To free a tube from an air fitting, two fingers press this button, which slides in a metal guide and opens a ring of spring teeth. Taking the guide's outer face as datum, its bore is 6.16 mm there and 6.0 mm at 2.3 mm depth, where a shoulder opens into a 6.65 mm recess. The teeth slope inward and are about 4.9 mm across at 5.42 mm depth, where the button should just touch them; it must push them 0.45 mm further and no more. They return it with about 2 N. It needs 0.35 mm of free play outward, so that it never holds them open, and must not come out. A tube of 3.97 ±0.1 mm runs through it and must not be pinched. The press takes up to 15 N, and nothing may reach 5 mm from the axis, where a panel lies. Make 900,000 a year.

Acetal slides well on metal and stands a single hard snap, so the button is one injection moulding, with two slides for its stem.

The nose is a closed ring, 1.5 mm long and 4.95 mm across at its tip, which cannot close on the tube as slit fingers would. The bore is 4.2 mm at its narrowest, 0.13 mm over the largest tube.

Retention sits above the nose. Two windows in the 5.8 mm stem each hold a tongue, 1.5 mm wide and 3.4 mm long, with a catch 6.5 mm across. Each catch bends in 0.25 mm to pass the 6.0 mm bore; 1.5 x 0.76 x 0.25 / 2.6² gives about 4% strain, once. It then sits 0.35 mm short of the shoulder.

A 7 mm hub stands 0.45 mm off the guide's face and sets the stroke. The flange is 9.3 mm across, inside the panel line, and 1.65 mm thick for the fingers.

CAD program (CadQuery, mm):

```python
"""Button. Its nose is a closed ring, which lifts the teeth without closing on the tube.
Two tongues above the nose let the catch snap through the guide.
z counts outward from the centre of the fitting. The guide's outer face, the brief's datum, is at z = 14.85, and depth runs down from it."""

from math import radians, tan
import cadquery as cq

TUBE_BORE = 4.2  # mate: air tube of 5/32 inch outside diameter, 3.97 +-0.1
DRAFT = 0.6
INSIDE_R = 0.2
MOUTH_Z = 14.2
STACK_Z = 7.7
BACK_L = 2.5
SPIGOT_L = 0.5
FLANGE_T = 0.65
SHOULDER_Z = 12.55
BUTTON_D, BUTTON_T, BUTTON_GAP, CROWN, BUTTON_EDGE_R = 9.3, 1.65, 1, 0.2, 0.25
DIMPLE_D, DIMPLE_AT, DIMPLE_DEPTH, DIMPLE_DRAFT = 1.4, 3.5, 0.35, 10
HUB_D, STROKE = 7, 0.45  # the hub lands on the guide when the teeth stand 4.25 across
FLOAT = 0.35  # the button's free play outward, so that it never holds the teeth open
STEM_D, CATCH_D, CATCH_LAND = 5.8, 6.5, 0.2
WINDOW_ANGLE, WINDOW_Z, TONGUE_W, TONGUE_GAP = 74, 14.8, 1.5, 0.5  # two windows, each with a tongue that carries the catch
NOSE_D, NOSE_R, NOSE_L, SNOUT_D, SNOUT_L, NOSE_RING_L = 4.95, 0.1, 0.85, 5.2, 0.45, 1.5
NOSE_DROP = 0.27  # under the grab ring's rim, where the nose just touches the teeth
BACK_Z = STACK_Z - SPIGOT_L
RIM_Z = BACK_Z + BACK_L
GUIDE_FACE_Z = MOUTH_Z + FLANGE_T
UNDER_Z = GUIDE_FACE_Z + BUTTON_GAP
FACE_Z = UNDER_Z + BUTTON_T
NOSE_Z = RIM_Z - NOSE_DROP
SILL_Z = NOSE_Z + NOSE_RING_L
TONGUE_Z = SILL_Z + TONGUE_GAP
CATCH_Z = SHOULDER_Z - FLOAT


def taper(length, degrees=DRAFT):
    """What draft adds to a diameter over this length."""
    return 2 * length * tan(radians(degrees))


def half_section(*points):
    """The half section of a round piece, from (diameter, z) points; a third number rounds that corner."""
    corners = [(d / 2, z) for d, z, *_ in points]
    section = cq.Sketch().polygon(corners + corners[:1])
    for d, z, radius in [point for point in points if len(point) == 3]:
        section.reset().vertices(cq.selectors.NearestToPointSelector((d / 2, z, 0))).fillet(radius)
    return cq.Workplane("XZ").placeSketch(section.reset())


hub_z, window_half = GUIDE_FACE_Z + STROKE, STEM_D * tan(radians(WINDOW_ANGLE / 2))

outline = (
    cq.Workplane("XY")
    .box(2 * CATCH_D, TONGUE_W, 2 * WINDOW_Z)
    .union(
        cq.Workplane("XY", origin=(0, 0, WINDOW_Z))
        .box(2 * CATCH_D, STEM_D, BUTTON_GAP, centered=(True, True, False))
    )
    .edges("|X")
    .edges(cq.selectors.BoxSelector((-1, -TONGUE_W, WINDOW_Z - 0.1), (1, TONGUE_W, WINDOW_Z + 0.1)))
    .fillet(INSIDE_R)
)
tongues = (
    half_section(
        (TUBE_BORE + taper(TONGUE_GAP), TONGUE_Z), (STEM_D, TONGUE_Z), (CATCH_D, CATCH_Z - CATCH_LAND), (CATCH_D, CATCH_Z),
        (STEM_D, CATCH_Z), (STEM_D, WINDOW_Z), (TUBE_BORE + taper(WINDOW_Z - SILL_Z), WINDOW_Z))
    .revolve(360, (0, 0, 0), (0, 1, 0))
    .intersect(outline)
)

window = (
    cq.Workplane("XY", origin=(0, 0, SILL_Z))
    .polyline([(0, 0), (STEM_D, -window_half), (STEM_D, window_half)])
    .close()
    .extrude(WINDOW_Z - SILL_Z)
)
dimple = (
    cq.Workplane("XY", origin=(0, DIMPLE_AT, FACE_Z - DIMPLE_DEPTH))
    .circle(DIMPLE_D / 2)
    .extrude(DIMPLE_DEPTH, taper=-DIMPLE_DRAFT)
)
button = (
    half_section(
        (NOSE_D, NOSE_Z, NOSE_R), (SNOUT_D, NOSE_Z + SNOUT_L), (STEM_D, NOSE_Z + NOSE_L),  # nose
        (STEM_D, hub_z, INSIDE_R / 2), (HUB_D, hub_z), (HUB_D, UNDER_Z, INSIDE_R),  # stem and hub
        (BUTTON_D, UNDER_Z, BUTTON_EDGE_R), (BUTTON_D - taper(BUTTON_T), FACE_Z - CROWN, BUTTON_EDGE_R),  # flange
        (TUBE_BORE + taper(FACE_Z - SILL_Z), FACE_Z, BUTTON_EDGE_R), (TUBE_BORE, SILL_Z),  # bore
        (TUBE_BORE + taper(NOSE_RING_L), NOSE_Z))
    .revolve(360, (0, 0, 0), (0, 1, 0))
    .cut(window)
    .cut(window.rotate((0, 0, 0), (0, 0, 1), 180))
    .union(tongues)
    .cut(dimple)
)

result = button
```
